Holder for the battery of a competition robot; one is needed a year. Datum: robot's centre on the floor, x forward, z up, mm.

- Pack: 90.5 long in x, 113.5 wide, 23 high, 0.57 kg. Its rear end is at x 92.5 and its underside at z 24. It slides in and out forwards, through an opening in the front frame member.
- That member's rear face is at x 170. Two M3 screws come through it at y ±64, z 35.5, and also hold a cover that stops the pack in front.
- The floor plate's top is at z 12. Two M3 screws come up through it at x 125, y ±64.
- Room: motors reach x 79 behind, a servo hangs down to z 58 above, side plates stand at y ±77.
- In a crash the robot stops from 1.57 m/s within about 10 mm, so the pack pushes with 0.57 × 123 = 70 N.

The tray guides the pack, stops it at the rear and ties it to two faces of the frame. Sintered PA12 makes the box, ears and feet in one piece without tooling, and survives knocks.

The pocket is 0.3 mm larger than the pack at the sides, behind and above, with 2.5 mm walls. The rear wall takes the 70 N when the robot hits something backwards. Two ears at the front reach y ±69 and two feet go down to the floor plate. Each holds an M3 brass insert, since threads cut in nylon would wear with repeated use.

Pack and leads need no lid. The roof is open except for a 10 mm lip along each side, which keeps the pack from lifting. A window in the floor saves powder and weight. The front is fully open, so the pack slides straight out.

The model, in OpenSCAD:

```openscad
// Battery tray.

$fn = 96;
eps = 0.01;

insert_length = 6; // brass heat-set inserts, hole d + 1
pocket_play = 0.3;
skirt_z = 12;
end_post_x = 160;
member_sheet = 2;
member_hole = 12;
end_x = end_post_x + member_hole;

// slim 12 V pack, 11 proud of the front member to be gripped
battery = [90.5, 113.5, 23];
battery_x = 92.5;
battery_z = 24;

tray_wall = 2.5;
tray_half = 69;
tray_screw_x = 125;
tray_screw_y = 64;
door_z = battery_z + battery[2] / 2;

module block(x0, x1, y0, y1, z0, z1) {
    translate([min(x0, x1), min(y0, y1), min(z0, z1)])
        cube([abs(x1 - x0), abs(y1 - y0), abs(z1 - z0)]);
}

// Sunk along -z from the origin
module insert_hole(d) {
    depth = insert_length + 1;
    translate([0, 0, -depth])
        cylinder(d = d + 1, h = depth + eps);
}

module battery_tray() {
    front = end_x - member_sheet;
    side = battery[1] / 2 + pocket_play;
    top = battery_z + battery[2] + pocket_play;
    back = battery_x - pocket_play;

    difference() {
        union() {
            block(back - tray_wall, front, -side - tray_wall, side + tray_wall,
                  battery_z - tray_wall, top + tray_wall);
            for (s = [-1, 1]) {
                // door screw lugs
                block(front - 10, front, s * side, s * tray_half, door_z - 6, door_z + 6);
                // tray screw posts
                block(tray_screw_x - 6, tray_screw_x + 6, s * (side - 4), s * tray_half,
                      skirt_z, battery_z);
            }
        }

        // battery pocket, open at the front
        block(back, front + eps, -side, side, battery_z, top);
        // top opening
        block(back, front + eps, 10 - side, side - 10, top - eps, top + tray_wall + eps);
        // floor opening
        block(back + 14, front - 14, 16 - side, side - 16,
              battery_z - tray_wall - eps, battery_z + eps);

        for (s = [-1, 1]) {
            translate([front, s * tray_screw_y, door_z])
                rotate([0, 90, 0])
                    insert_hole(3);
            translate([tray_screw_x, s * tray_screw_y, skirt_z])
                rotate([180, 0, 0])
                    insert_hole(3);
        }
    }
}

battery_tray();
```
